- Holds a downward camera and its ring light over a hole in a warehouse robot's floor plate, to read floor codes.
- Datum: lens axis, and the top of the floor plate.
- Floor opening: 92 mm square round the axis; keep the view through it free.
- Fixing points: two M4 threads in the floor, 63 behind the axis and 16 each side.
- Camera: seat 57 above the floor, two M3 screws at ±12 across; its 14 mm lens points down through the seat.
- Light board: 54 mm square, hung below on four M3 posts at ±22 both ways.
- Wheel motors end 30 from the axis on both sides. Electrical parts begin 48 ahead of it. The battery drawer ends 54 behind it, with its underside 53 above the floor.
- Carried mass about 0.1 kg, shaken by floor joints.
- Yearly need: 600.

With motors at both sides and electrical parts ahead, only the rear has room for a foot. That leads to a Z-shaped bracket: foot, upright and a cantilevered top, from one 2 mm sheet of 5052-H32 with two bends.

The upright's near face is 48 mm behind the lens axis, 2 mm outside the edge of the floor opening, so it stays out of view. Its far face clears the battery drawer by 4 mm, and the foot lies under the drawer. The sheet is 56 wide, which covers the 54 mm light board and leaves 2 mm to each motor.

Stiffness is enough: 1 N at the lens bends arm and upright by about 0.07 mm together, small beside a floor code. A 16 mm hole passes the lens with 1 mm all round. Four 4.2 mm holes take pressed-in posts, so the light board needs no loose nuts. The piece is tumbled to take off sharp edges.

CAD program (OpenSCAD, mm):

```openscad
// Camera bracket. The lens axis is x = y = 0, +x points ahead, and the top of the floor plate lies at z = 29.

$fn = 96;

SIDES = [-1, 1];
CLEAR = [[2.5, 2.9], [3, 3.4], [4, 4.5], [5, 5.5], [6, 6.6], [8, 9]];  // clearance holes, ISO 273
STANDOFF_D = 4.2;
BRACKET_T = 2;

function corners(x, y) = [for (i = SIDES, j = SIDES) [i * x, j * y]];

TUB_T = 4;
TUB_Z = 25;
TUB_FLOOR = TUB_Z + TUB_T;
CAMERA_Z = 86;
CAMERA_LEG_X = -49;
CAMERA_FEET = [for (s = SIDES) [-63, s * 16]];
CAMERA_SCREWS = [for (s = SIDES) [0, s * 12]];
LIGHT_W = 54;
LIGHT_HOLES = corners(22, 22);
LENS_D = 14;

eps = 1;

function way(a, b) = (b - a) / norm(b - a);
function left(v) = [-v[1], v[0]];

// The line at distance shift to the left of path, with its bends of the given middle radius.
function beside(path, shift, radius) =
    let (last = len(path) - 1, steps = $fn / 4)
    concat(
        [path[0] + shift * left(way(path[0], path[1]))],
        [for (i = [1 : last - 1])
            let (
                a = way(path[i - 1], path[i]),
                b = way(path[i], path[i + 1]),
                turn = atan2(a[0] * b[1] - a[1] * b[0], a * b),
                s = sign(turn),
                centre = path[i] + s * radius / (1 + a * b) * (left(a) + left(b))
            )
            for (k = [0 : steps])
                let (heading = atan2(a[1], a[0]) + turn * k / steps)
                centre - s * (radius - s * shift) * left([cos(heading), sin(heading)])],
        [path[last] + shift * left(way(path[last - 1], path[last]))]
    );

// The edge of a bent sheet whose middle follows path; radius is that of the inside of a bend.
module bent(path, thickness, radius) {
    right_side = beside(path, -thickness / 2, radius + thickness / 2);
    left_side = beside(path, thickness / 2, radius + thickness / 2);
    polygon(concat(right_side, [for (i = [len(left_side) - 1 : -1 : 0]) left_side[i]]));
}

// Upright holes through the whole bracket.
module drill(points, diameter) {
    for (p = points)
        translate([p[0], p[1], 0])
            cylinder(h = CAMERA_Z + eps, d = diameter);
}

t = BRACKET_T;
path = [
    [CAMERA_LEG_X - 22, TUB_FLOOR + t / 2],
    [CAMERA_LEG_X, TUB_FLOOR + t / 2],
    [CAMERA_LEG_X, CAMERA_Z - t / 2],
    [LIGHT_W / 2 + 2, CAMERA_Z - t / 2]
];

difference() {
    rotate([90, 0, 0])
        linear_extrude(height = LIGHT_W + 2, center = true)
            bent(path, t, t);
    drill([[0, 0]], LENS_D + 2);
    drill(CAMERA_SCREWS, lookup(3, CLEAR));
    drill(LIGHT_HOLES, STANDOFF_D);
    drill(CAMERA_FEET, lookup(4, CLEAR));
}
```
